Design the mount that holds a robot's drive motor to its base plate. We need 10 a year.

The datum is the motor's axis and front face. The gearmotor is 36 mm in diameter, with a 22 mm pilot and four M3 threads on a 28 mm circle. Its belt runs 13.7 mm in front of the face and pulls with 168 N, forward and up at 37° above level. The motor must shift by at least 1 mm each way along that line to tension the belt. Keep everything, screw heads included, within 7 mm in front of the face; a printed frame begins 41 mm behind it.

The base plate lies 43.7 mm below the axis. Its two M3 screws come up from below, 19 mm aft of the axis, 19 and 35 mm behind the face. A brace against the belt's pull takes an M3 screw 20 mm above the axis and 0.7 mm aft of it, at the end where the belt runs. The motor sheds about 11 W, which should reach the aluminium base plate.

The mount has to take 168 N without creeping and carry 11 W downwards, so I mill it from 6061-T6.

It is a cup, 49 mm outside and 44 mm inside, closed by a 4 mm wall that the motor's face is screwed to. With 1.65 mm screw heads the front stands at 5.7 mm, inside the 7 mm allowed. The pilot opening and the four screw holes are slots with 1.2 mm of travel each way. They lie 26° off the belt's line, which leaves 1.2 × cos 26° = 1.08 mm along it.

The bore leaves at least 2.8 mm of air round the motor at either end of the slots, and four curved vents open the wall. A foot 11 mm thick and 28 mm long runs down to the base plate, blended into the cup by an 8.5 mm radius. It takes both screws in threads 7 mm deep. The bore is cut from the open end and the slots from the other, so two set-ups do most of the work.

The part in FreeCAD (millimetres):

```python
"""Motor cup. About the motor's axis, x outboard from the motor's face. It bears the belt's pull and leads the motor's heat into the base plate."""

import math
import FreeCAD as App
import Part
from FreeCAD import Vector


def sin(degrees):
    return math.sin(math.radians(degrees))


def cos(degrees):
    return math.cos(math.radians(degrees))


def polar(radius, degrees, centre=(0, 0)):
    return (centre[0] + radius * cos(degrees), centre[1] + radius * sin(degrees))


PUSH = 0.2
CLEAR = {2: 2.2, 2.2: 2.4, 2.5: 2.9, 2.9: 3.2, 3: 3.4, 4: 4.4}
NECK_W = 28
MOTOR_OFF, MOTOR_TURN = 65.3, -37
MOTOR = polar(MOTOR_OFF, MOTOR_TURN)
MOTOR_X = 55
MOTOR_PCD = 28
MOTOR_PILOT = 22
MOTOR_SCREW_TURN, MOTOR_SHIFT = 117, 1.2  # the motor slides so far each way along that line, to tension its belt
CUP_D, CUP_X, CUP_WALL, CUP_EDGE = 49, NECK_W / 2, 4, 0.5
CUP_BORE, CUP_FOOT_T, CUP_FOOT_L, CUP_BLEND, CUP_TAP = 44, 11, 28, 8.5, 7
CUP_FOOT_Y = (CUP_D - CUP_FOOT_T) / 2
CUP_SCREWS = [(x, MOTOR[0] + CUP_FOOT_Y) for x in (20, 36)]
VENT_R, VENT_W, VENT_ARC, VENT_TURNS = 19, 2.5, 32, [39 + 90 * k for k in range(4)]
BRACE_ON_CUP = polar(20, 88)
FLOOR_Z = -83

X = Vector(1, 0, 0)


def line(*points):
    """A line through two (y, z) points, at x = 0."""
    return Part.LineSegment(*[Vector(0, y, z) for y, z in points]).toShape()


def arc(*points):
    """An arc through three (y, z) points, at x = 0."""
    return Part.Arc(*[Vector(0, y, z) for y, z in points]).toShape()


def prism(edges, length):
    """The outline of these edges, extruded along x from x = 0."""
    return Part.Face(Part.Wire(edges)).extrude(X * length)


MOTOR_SCREWS = [polar(MOTOR_PCD / 2, MOTOR_SCREW_TURN + 90 * k) for k in range(4)]


def cup_outline():
    rear, floor = CUP_D / 2, FLOOR_Z - MOTOR[1]
    front = rear - CUP_FOOT_T
    blend_y = front - CUP_BLEND
    blend = (blend_y, -math.sqrt((rear + CUP_BLEND) ** 2 - blend_y ** 2))
    turn = math.degrees(math.atan2(-blend[1], -blend[0]))
    touch = polar(CUP_BLEND, turn, blend)
    return [
        arc(touch, (-rear, 0), (rear, 0)),
        line((rear, 0), (rear, floor)),
        line((rear, floor), (front, floor)),
        line((front, floor), (front, blend[1])),
        arc((front, blend[1]), polar(CUP_BLEND, turn / 2, blend), touch),
    ]


def motor_slot(spot, d):
    """A slot through the wall, as long as the motor slides."""
    turn = MOTOR_SCREW_TURN
    a, b = polar(MOTOR_SHIFT, turn, spot), polar(-MOTOR_SHIFT, turn, spot)
    a1, a2 = polar(d / 2, turn - 90, a), polar(d / 2, turn + 90, a)
    b1, b2 = polar(d / 2, turn + 90, b), polar(d / 2, turn - 90, b)
    return prism([
        arc(a1, polar(d / 2, turn, a), a2),
        line(a2, b1),
        arc(b1, polar(-d / 2, turn, b), b2),
        line(b2, a1),
    ], CUP_WALL)


def vent(turn):
    """A curved slot through the wall, with round ends."""
    end, middle = turn + VENT_ARC, turn + VENT_ARC / 2
    inner, outer = VENT_R - VENT_W / 2, VENT_R + VENT_W / 2
    return prism([
        arc(polar(outer, turn), polar(outer, middle), polar(outer, end)),
        arc(polar(outer, end), polar(VENT_W / 2, end + 90, polar(VENT_R, end)), polar(inner, end)),
        arc(polar(inner, end), polar(inner, middle), polar(inner, turn)),
        arc(polar(inner, turn), polar(VENT_W / 2, turn - 90, polar(VENT_R, turn)), polar(outer, turn)),
    ], CUP_WALL)


length = MOTOR_X - CUP_X
foot_end = CUP_FOOT_L - length
barrel = Part.makeCylinder(CUP_D / 2, CUP_WALL - foot_end, Vector(foot_end, 0, 0), X)
barrel = barrel.makeChamfer(CUP_EDGE, [e for e in barrel.Edges if abs(e.CenterOfMass.x - CUP_WALL) < 0.01])
foot = prism(cup_outline(), CUP_FOOT_L).translated(Vector(-length, 0, 0))
cup = barrel.fuse(foot).removeSplitter()

cup = cup.cut(Part.makeCylinder(CUP_BORE / 2, length, Vector(-length, 0, 0), X))
cup = cup.cut(Part.makeCone(CUP_BORE / 2 + CUP_EDGE, CUP_BORE / 2, CUP_EDGE, Vector(-length, 0, 0), X))

cup = cup.cut(motor_slot((0, 0), MOTOR_PILOT + PUSH))
for spot in MOTOR_SCREWS:
    cup = cup.cut(motor_slot(spot, CLEAR[3]))
for turn in VENT_TURNS:
    cup = cup.cut(vent(turn))
cup = cup.cut(Part.makeCylinder(3 / 2, CUP_WALL, Vector(0, *BRACE_ON_CUP), X))  # M3

for x, _ in CUP_SCREWS:
    mouth = Vector(x - MOTOR_X, CUP_FOOT_Y, FLOOR_Z - MOTOR[1])
    cup = cup.cut(Part.makeCylinder(3 / 2, CUP_TAP, mouth))  # M3
    cup = cup.cut(Part.makeCylinder(2.5 / 2, CUP_TAP + 1.5, mouth))

result = cup
Part.show(result)
```
